This union nut holds the hose swivel on a pool cleaner. Heights are from the nut's lower edge when tight; a float housing lies 0.3 mm below it.
- Neck: 50 mm diameter, right-hand thread of 4 mm pitch, three turns from 7 mm up, 0.8 mm high, crest 0.9 mm, flanks 35°.
- Two pawls stand opposite each other on the neck from 0.4 to 3.6 mm, rounded to 1.3 mm, reaching 26.55 mm radius.
- A bearing ring, 49.8 mm across, has its top at 23.5 mm. Clamp it.
- On the ring turns a hose piece with a flange 46.6 mm across and 2.8 mm thick, which must stay free. Above the flange it is 42.6 mm at its widest.
- 60 N pull on that piece.
- Tightened and undone by hand, yet it mustn't work loose under constant jolts.
- Chlorinated water; 30,000 a year.

An unscrewing core would make the mould dear, so the thread is shallow enough to be stripped off a plain one. Its ridge is 50.4 mm across at the crest, in a bore that tapers from 52.3 mm at the ridge's lower end, so it asks for up to 4% of stretch, which PP takes.

Inside, a step at 23.5 mm bears on the outer edge of the ring and clamps it. Above the step the flange has a room 47.5 mm wide, under a lip that leaves it at least 0.3 mm of height, so tightening the nut never pinches the swivel. The lip's bore is 43.2 mm, which passes the hose piece and still laps the flange by 1.7 mm.

Against loosening, the mouth has 36 shallow flutes, one every 10°. The pawls bite 0.35 mm past the lands between them, click through in the last turn and rest in a flute. A hand can still turn the nut back past them, if it finds a grip. The outside is 58.4 mm across the grip ribs and 56.8 mm between them, with a rounded top.

A smooth outside wouldn't give it one: undoing the nut takes nearly the torque that tightened it, and a wet hand slips on plain PP. So 24 round grip ribs, 0.8 mm high and about 2 mm wide, run from the lower edge to 24 mm up. They narrow upward, and draw from the mould along the nut's axis.

The model, in build123d:

```python
"""Swivel nut. Its inner step clamps the ring, its lip leaves the spigot's flange free to turn, and the flutes in its mouth catch on the neck's pawls."""

from math import radians, tan
from build123d import *

NUT_U, NUT_TOP_U, NUT_R = 668, 699, 28.4
NECK_D, NECK_TOP_U = 50, 689.5
THREAD_U, THREAD_PITCH, THREAD_TURNS, THREAD_H, THREAD_CREST, THREAD_FLANK, THREAD_PLAY = 675, 4, 3, 0.8, 0.9, 35, 0.2
RING_T, SPIGOT_FLANGE_R, SPIGOT_FLANGE_T, SWIVEL_PLAY, FLANGE_PLAY = 2, 23.3, 2.8, 0.3, 0.45
FLUTES = 36
FLUTE_R = 3.2
FLUTE_DEPTH = 0.55
FLUTE_H = 3.8
NUT_RIBS, NUT_RIB_R, NUT_RIB_H, NUT_RIB_L = 24, 1.1, 0.8, 24
STEP_R = 20.6
STEP_BEAD = 0.7
ON_END = (Align.CENTER, Align.CENTER, Align.MIN)


def slope(angle):
    return tan(radians(angle))


def thread(root, way, start):
    """A moulded ridge that winds right-handed from +Y."""
    sunk = 0.6
    half = THREAD_CREST / 2 + (THREAD_H + sunk) * slope(THREAD_FLANK)
    foot, crest = root - way * sunk, root + way * THREAD_H
    with BuildPart() as turn:
        with BuildLine() as path:
            Helix(THREAD_PITCH, THREAD_PITCH / 2, root)
        with BuildSketch(Plane.XZ):
            Polygon(*[(foot, -half), (crest - way * 0.05, -THREAD_CREST / 2 - 0.05 * slope(THREAD_FLANK)), (crest, THREAD_CREST / 2), (foot, half)][::way], align=None)
        sweep(path=path.wire(), is_frenet=True)
    return [turn.part.moved(Pos(0, 0, start + k * THREAD_PITCH / 2) * Rot(0, 0, 90 + 180 * k)) for k in range(2 * THREAD_TURNS)]


NUT_BORE_R = NECK_D / 2 + THREAD_H + THREAD_PLAY
NUT_MOUTH_R = NUT_BORE_R + 0.2
FLANGE_U = NECK_TOP_U + RING_T
LIP_U, LIP_R = FLANGE_U + SPIGOT_FLANGE_T + SWIVEL_PLAY, STEP_R + STEP_BEAD + SWIVEL_PLAY

bore, room, top, step = NUT_BORE_R, SPIGOT_FLANGE_R + FLANGE_PLAY, NUT_TOP_U - NUT_U, FLANGE_U - NUT_U
bearing = THREAD_CREST + (THREAD_H - THREAD_PLAY) * slope(THREAD_FLANK) + 0.02  # its ridge lies this far under the neck's, flank on flank
with BuildPart() as nut:
    with BuildSketch(Plane.XZ) as section:
        with BuildLine():
            Polyline((bore + 0.7, 0), (NUT_R, 0), (NUT_R - 0.3, top - 4.5), (LIP_R + 1.4, top), (LIP_R + 0.15, top), (LIP_R, LIP_U - NUT_U), (room, LIP_U - NUT_U), (room + 0.1, step), (bore - 0.15, step), (NUT_MOUTH_R, FLUTE_H + 0.2), (NUT_MOUTH_R + 0.03, 0.6), close=True)
        make_face()
        fillet(section.vertices().filter_by(lambda p: abs(p.Y - top + 4.5) < 0.01 and p.X > bore), 4)
    revolve(axis=Axis.Z)
    with PolarLocations(NUT_R + NUT_RIB_H - NUT_RIB_R, NUT_RIBS):  # grip ribs for a wet hand; they narrow upward, to draw along the axis
        Cone(NUT_RIB_R, NUT_RIB_R - NUT_RIB_L * slope(0.6), NUT_RIB_L, align=ON_END)
    add(thread(bore, -1, THREAD_U - NUT_U - bearing))
    with PolarLocations(NUT_MOUTH_R + FLUTE_DEPTH - FLUTE_R, FLUTES):
        Cone(FLUTE_R + 0.05, FLUTE_R, FLUTE_H, align=ON_END, mode=Mode.SUBTRACT)

result = nut.part
```
